This part closes the top of a robot's body, whose wall is 1.9 mm aluminium sheet, 442 x 656 mm outside, with 85 mm corners and slightly bowed ends and sides. Four upright sleeves, 45 mm across the robot and 78 mm along it, pass through. Their centres lie 183 mm to either side of the middle and 220.6 mm ahead of and behind it. The finished body is lowered over the sleeves, and should look closed round them. No payload rests on it, at most a hand or a tool. Indoor use, 200 a year.

Since the wall is aluminium sheet, I make the lid from the same 1.9 mm 5052-H32, so that it can be welded on all round and painted with the wall. It is one flat laser-cut blank. The wall stiffens its edge, so it needs no flange.

Its outline equals the wall's outer face, which lets the weld be ground flush. The four cut-outs are 46.5 x 79.5 mm with 4.5 mm corners. That leaves 0.75 mm round each sleeve: enough to lower the body over all four at once, and little enough to look closed.

The sleeves stand close to the corners, so only about 4.5 mm of lid remains at the narrowest place between a cut-out and the edge. That is acceptable because the wall stands right under this strip and is welded to it.

The model, in FreeCAD:

```python
"""Body lid."""

import math
import FreeCAD as App
import Part
from FreeCAD import Vector

SHEET = 1.9
BODY_PLAN = (221, 328, 85, 9.3, 4, 50, 20, 3)  # short flats between the rolled arcs
POST_X, POST_Y = 183, 221
POST_PLAY = 0.4
SLEEVE = (45, 78)


def grid(size, at=(0, 0)):
    """The two or four corners of a hole pattern."""
    return sorted({(at[0] + sx * size[0] / 2, at[1] + sy * size[1] / 2) for sx in (-1, 1) for sy in (-1, 1)})


def corners(x, y):
    return grid((2 * x, 2 * y))


def bows(plan):
    """Radii of a plan's bowed end and side."""
    width, length, corner, end_turn, side_turn, end_flat, side_flat, between = plan
    sa, ca, sb, cb = (f(math.radians(t)) for t in (end_turn, side_turn) for f in (math.sin, math.cos))
    across = width - end_flat - between * (ca + sb) - corner * (cb - sa)
    along = length - side_flat - between * (sa + cb) - corner * (ca - sb)
    det = sa * sb - (1 - ca) * (1 - cb)
    return (across * sb - along * (1 - cb)) / det, (along * sa - across * (1 - ca)) / det


def outline(plan):
    """Plan of the body: bowed ends and sides that run into round corners."""
    _, length, corner, end_turn, side_turn, end_flat, side_flat, between = plan
    end_r, side_r = bows(plan)
    end = [(end_flat * 2, 0), (end_r, end_turn), (between, 0), (corner, 90 - end_turn - side_turn), (between, 0), (side_r, side_turn)]
    edges = []
    here, way = Vector(-end_flat, length, 0), Vector(1, 0, 0)
    for size, turn in (end + [(side_flat * 2, 0)] + end[:0:-1]) * 2:
        if turn:
            spoke = Vector(-way.y, way.x, 0) * size
            centre = here - spoke
            half = App.Rotation(Vector(0, 0, 1), -turn / 2)
            full = App.Rotation(Vector(0, 0, 1), -turn)
            there = centre + full.multVec(spoke)
            edges.append(Part.Arc(here, centre + half.multVec(spoke), there).toShape())
            way = full.multVec(way)
        else:
            there = here + way * size
            edges.append(Part.LineSegment(here, there).toShape())
        here = there
    return Part.Face(Part.Wire(edges))


SLEEVES = corners(POST_X, POST_Y - POST_PLAY)


def make_body_lid():
    lid = outline(BODY_PLAN).extrude(Vector(0, 0, SHEET))
    width, length = SLEEVE[0] + 1.5, SLEEVE[1] + 1.5
    height = SHEET + 2
    hole = Part.makeBox(width, length, height, Vector(-width / 2, -length / 2, -1))
    hole = hole.makeFillet(4.5, [e for e in hole.Edges if e.BoundBox.ZLength > height / 2])
    return lid.cut([hole.translated(Vector(x, y, 0)) for x, y in SLEEVES])


result = make_body_lid()
Part.show(result)
```
